A camera in the nose of an underwater vehicle looks out through this window, turning about a point 13.8 mm ahead of the window's rim, from 45° up to straight down. Water presses on it with 0.3 MPa. It is pushed straight onto an aluminium ring that has a flat shoulder 150 mm across for the rim, a land of 141.7 mm for the first 4.8 mm, then a nose of 139.7 mm that ends 11.8 mm from the rim and carries, 8.9 mm from the rim, an O-ring that stands about 141 mm over its outside. Half of a 2 mm groove for a 1.8 mm nylon locking cord lies in that land, 2.8 mm from the rim, and the cord is fed in from below. The hull behind is 160 mm in diameter. Three a year are wanted.

For an undistorted picture at every tilt, both faces must be spheres about the camera's pivot. I put both centres 13.8 mm from the rim, with radii of 70 and 76.5 mm, and a short cylinder behind them. Straight down, only the front half of the picture is clear: the ring's nose ends 2 mm behind the pivot and blocks the rear half. For a whole picture there, the sphere must run on behind the pivot to a narrower mouth, over a narrower ring that ends farther behind the pivot.

At three a year I turn it from cast acrylic and polish it. Blowing a heated sheet is quicker, but the crown thins and the two faces stop being concentric. The 6.5 mm wall sees 0.3 x 76.5/(2 x 6.5) = 1.8 MPa in the sphere and at most twice that, 3.5 MPa, round the cylinder, low enough for acrylic under lasting load. Between O-ring and rim the water, let in by the cord's slot, presses on both faces.

The bore is 142 mm at the mouth and narrows to 140 between 4.8 and 7.6 mm. The O-ring, at 141 mm, therefore enters freely and is squeezed on a slope. The cord groove is cut to 144 mm and leaves 4.5 mm of wall. A slot 14.5 x 2.5 mm at the bottom lets the cord in and out, away from the forward view.

The part in FreeCAD (millimetres):

```python
"""Bow dome."""

import math

import FreeCAD as App
import Part
from FreeCAD import Vector

THIN_SEAM = 1.2
BOW_FLANGE = 10
DOME_X = 25
DOME_D = 153
DOME_BORE = 140
DOME_MOUTH = 142
DOME_STEP = 16
DOME_GROOVE = 18.5
CORD_X = 14
CORD_GROOVE = 2
CORD_SLOT = (12, 2.5)
DOME_RIM = BOW_FLANGE + THIN_SEAM
CORD_FEED = Vector(CORD_X - DOME_RIM, CORD_SLOT[0] / 2 - 1, -DOME_D / 2)


def quarter_arc(x, r):
    """The quarter circle about (x, 0), from its side down to the axis."""
    c = r * math.sqrt(0.5)
    return Part.Arc(Vector(x, r, 0), Vector(x + c, c, 0), Vector(x + r, 0, 0)).toShape()


def groove(start, width, d, root):
    return [(start, d), (start, root), (start + width, root), (start + width, d)]


def slot(length, width):
    """A slot along y, centred on the origin: length between the arc centres."""
    y, r = length / 2, width / 2
    return Part.Face(Part.Wire([
        Part.LineSegment(Vector(r, -y, 0), Vector(r, y, 0)).toShape(),
        Part.Arc(Vector(r, y, 0), Vector(0, y + r, 0), Vector(-r, y, 0)).toShape(),
        Part.LineSegment(Vector(-r, y, 0), Vector(-r, -y, 0)).toShape(),
        Part.Arc(Vector(-r, -y, 0), Vector(0, -y - r, 0), Vector(r, -y, 0)).toShape(),
    ]))


skirt, cord, step, seat = (x - DOME_RIM for x in (DOME_X, CORD_X - CORD_GROOVE / 2, DOME_STEP, DOME_GROOVE))

# The half section: (place along the axis, diameter)
points = [(skirt, DOME_BORE), (seat + 0.3, DOME_BORE), (step, DOME_MOUTH),
          *groove(cord, CORD_GROOVE, DOME_MOUTH, DOME_MOUTH + CORD_GROOVE)[::-1],
          (0, DOME_MOUTH), (0, DOME_D), (skirt, DOME_D)]
skirt_line = Part.makePolygon([Vector(x, d / 2, 0) for x, d in points])
axis_line = Part.makeLine(Vector(skirt + DOME_D / 2, 0, 0), Vector(skirt + DOME_BORE / 2, 0, 0))
section = Part.Face(Part.Wire(skirt_line.Edges + [quarter_arc(skirt, DOME_D / 2), axis_line,
                                                  quarter_arc(skirt, DOME_BORE / 2)]))
dome = section.revolve(Vector(0, 0, 0), Vector(1, 0, 0), 360)

cord_feed = slot(*CORD_SLOT).translated(CORD_FEED).extrude(Vector(0, 0, 8))
dome = dome.cut(cord_feed)

result = dome
Part.show(result)
```
